Five a year are needed of the bracket that ties a leg exoskeleton's left hip drive to the trunk. Sizes are from the hip axis and the body's middle plane. The drive's arm stands upright with its inner face 231 mm out, and has 6.6 mm holes 78, 106 and 134 mm above the axis. The trunk's plastic shell slopes from 182 mm out at 25 mm up to 134 mm out at 185 mm up; its 5.5 mm holes are 13 mm before and behind the axis, 80 and 130 mm up. A pelvic band's outer face is 193.8 mm out, with M6 threads 13 mm before and behind the axis, level with it and 30 mm below. The torque about the axis reaches 93 N m. The drive's cover starts 217 mm out. It is round about the axis at 51 mm, with straight flanks, and swings 110 degrees forward; fingers must never be pinched above it.

Three faces at different angles have to agree, so I mill the block from 6061-T6. One outline, 44 mm deep, gives the upright face for the arm, the slope for the shell and a 10 mm lug down to the band.

The arm's three screws, 92, 106 and 134 mm above the axis, are 19, 5 and 23 mm from their centre. The top one sees most, 93 x 0.0233 / 0.000915 = 2.4 kN. If the band took everything, its four M6 screws, 19.8 mm from their centre, would see 1.2 kN each.

With the thigh 110 degrees forward, the cover's flank rises 20 degrees, so I slope the underside by 20 degrees over the cover. A finger needs 25 mm (ISO 13854), so the slope stays 51 + 25 = 76 mm from the hip axis. At 64 mm, the gap at the block's front edge would close from 28 to 13 mm as the thigh swings up; at 76 mm it closes from 41 to 25 mm. The slope begins at the lug's outer face, 203.8 mm out. The cover's side passes that face 13 mm away, and the swing doesn't change this gap.

In the middle of the block the slope is 81 mm above the axis, higher than the arm's hole at 78 mm. So the lowest arm screw sits at 92 mm, and I ask the arm's designer for a 6.6 mm hole there. The hole at 78 mm stays empty.

A pocket from the rear takes out weight and leaves side walls of about 9 mm for the threads and a 4 mm front. Its lower outer corner is cut off at 45 degrees, which leaves metal above the slope and around the two lower arm screws. Its floor is 88 mm above the axis, so that the lower shell screws end in solid metal and don't break into its corner.

The model, in build123d:

```python
"""Side block left. Carries the hip's upright on the side shell and on the pelvic band."""

import math
from build123d import *

LEFT, RIGHT = 1, -1  # the wearer faces -y; his left is +x
HIP_Z, UNIT_X = 1050, 265  # hip axis above the floor; frame plates from the middle
HIP_RANGE = (-20, 110)
CLEAR = {2.5: 2.7, 3: 3.4, 4: 4.5, 5: 5.5, 6: 6.6}  # clearance holes
PITCH = {2.5: 0.45, 3: 0.5, 4: 0.7, 5: 0.8, 6: 1.0}
COVER_R = 51
FINGER_R = COVER_R + 25  # the slope's distance from the hip axis: a finger's 25 mm more than the cover's radius
OUTPUT_Z = -26
ARM_T = 8
ARM_BOLTS = (92, 106, 134)  # the arm's hole at 78 lies below the slope, and stays empty
ARM_Z = OUTPUT_Z - ARM_T
SHELL_T = 3
ARM_FACE = UNIT_X + ARM_Z
PELVIS = (182, 1075)
CHEST = (134, 1235)
WAIST_SLOPE = (PELVIS[0] - CHEST[0]) / (CHEST[1] - PELVIS[1])
SIDE_BLOCK_Z, SIDE_BLOCK_HALF, LUG_T, SIDE_BLOCK_R = (HIP_Z + 64, 1199), 22, 10, 6.5
BEVEL, BEVEL_R = HIP_RANGE[1] - 90, 6  # the block's underside slopes over the hip's cover, as this lies when fully bent
SIDE_SCREWS = [(y, z) for y in (-13, 13) for z in (1130, 1180)]
BAND_Z = 1035
BAND_W = 50
BAND_T = 8
BAND_BOLTS = [(y, BAND_Z + dz) for y in (-13, 13) for dz in (-15, 15)]
FORM_PLAY = 0.4  # over the side of a formed shell that didn't lie on the tool
BAND_X = PELVIS[0] + SHELL_T + 2 * FORM_PLAY
BOX_SCREWS = [(226.5, z) for z in (1120, 1193)]
ON = (Align.CENTER, Align.CENTER, Align.MIN)


def outline(corners, plane=Plane.XY):
    """A sketch through corners (x, y) or (x, y, radius)."""
    if sum(a[0] * b[1] - a[1] * b[0] for a, b in zip(corners, [*corners[1:], corners[0]])) < 0:
        corners = corners[::-1]
    with BuildSketch(plane) as sketch:
        Polygon(*(c[:2] for c in corners), align=None)
        for x, y, radius in (c for c in corners if len(c) > 2 and c[2]):
            fillet(sketch.vertices().sort_by_distance((x, y, 0))[0], radius)
    return sketch.sketch


def cross_hole(at, along, d, depth):
    with Locations(Plane(at, z_dir=along)):
        Cylinder(d / 2, depth, align=ON, mode=Mode.SUBTRACT)


def blind_thread(at, along, size, depth):
    """A tapped hole whose drill goes three pitches further."""
    cross_hole(at, along, size, depth)
    cross_hole(at, along, size - PITCH[size], depth + 3 * PITCH[size])


WAIST_TURN = math.atan(WAIST_SLOPE)


def flank(z):
    """x of the side shell's outside, on its straight stretches, and the normal there."""
    if PELVIS[1] < z < CHEST[1]:
        return PELVIS[0] - (z - PELVIS[1]) * WAIST_SLOPE, Vector(math.cos(WAIST_TURN), 0, math.sin(WAIST_TURN)), 1
    return (PELVIS[0], Vector(1, 0, 0), 0) if z <= PELVIS[1] else (CHEST[0], Vector(1, 0, 0), 2)


LUG_X = BAND_X + BAND_T
BEVEL_X = LUG_X + LUG_T  # the slope begins at the lug's outer face, and its radius is the lug's root
SIDE_BLOCK = [(ARM_FACE, SIDE_BLOCK_Z[0], 1), (ARM_FACE, SIDE_BLOCK_Z[1], 1), (flank(SIDE_BLOCK_Z[1])[0], SIDE_BLOCK_Z[1], 1), (flank(SIDE_BLOCK_Z[0])[0], SIDE_BLOCK_Z[0], 1),
              (LUG_X, SIDE_BLOCK_Z[0], SIDE_BLOCK_R), (LUG_X, BAND_Z - BAND_W / 2, 2), (LUG_X + LUG_T, BAND_Z - BAND_W / 2, 2), (LUG_X + LUG_T, SIDE_BLOCK_Z[0])]
SIDE_WALL, SIDE_FLOOR, SIDE_FACE = 9, 4, 24  # walls of the pocket in its rear; the lowest holds the lower shell screws
POCKET_CHAMFER = 30  # it leaves metal over the bevel and behind the two lower arm screws
POCKET_LOW, POCKET_HIGH, POCKET_OUTER = SIDE_BLOCK_Z[0] + SIDE_FACE, SIDE_BLOCK_Z[1] - SIDE_FLOOR, ARM_FACE - SIDE_WALL
SIDE_POCKET = [(x, z, SIDE_BLOCK_R) for x, z in ((flank(POCKET_LOW)[0] + SIDE_WALL, POCKET_LOW), (POCKET_OUTER - POCKET_CHAMFER, POCKET_LOW), (POCKET_OUTER, POCKET_LOW + POCKET_CHAMFER),
                                                 (POCKET_OUTER, POCKET_HIGH), (flank(POCKET_HIGH)[0] + SIDE_WALL, POCKET_HIGH))]


def side_block_holes(side):
    """Drawn on the left. Place, way in, size, and the depth that is tapped (None: through the wall)."""
    return ([((ARM_FACE, 0, HIP_Z + at), (-1, 0, 0), 6, 11 if at in ARM_BOLTS[:2] else None) for at in ARM_BOLTS]
            + [((flank(z)[0], y, z), tuple(flank(z)[1]), 5, 9 if z < POCKET_LOW else None) for y, z in SIDE_SCREWS]
            + [((x, SIDE_BLOCK_HALF, z), (0, -1, 0), 4, 10) for x, z in BOX_SCREWS if side == RIGHT])


side = LEFT

bevel = Plane(Location((0, 0, HIP_Z), (-BEVEL, 0, 0)) * Plane.XZ.location)
with BuildPart() as block:
    extrude(outline(SIDE_BLOCK, Plane.XZ), SIDE_BLOCK_HALF, both=True)
    extrude(outline(SIDE_POCKET, Plane.XZ.offset(-SIDE_BLOCK_HALF)), 2 * SIDE_BLOCK_HALF - SIDE_FLOOR, mode=Mode.SUBTRACT)
    extrude(outline([(BEVEL_X, 0), (UNIT_X, 0), (UNIT_X, FINGER_R), (BEVEL_X, FINGER_R, BEVEL_R)], bevel), FINGER_R, mode=Mode.SUBTRACT)
    for at, along, size, depth in side_block_holes(side):
        if depth:
            blind_thread(at, along, size, depth)
        else:
            cross_hole(at, along, size, SIDE_WALL + 3)
    for y, z in BAND_BOLTS:
        cross_hole((LUG_X, y, z), (1, 0, 0), CLEAR[6], LUG_T)
    if side == RIGHT:
        mirror(about=Plane.YZ, mode=Mode.REPLACE)

result = block.part
```
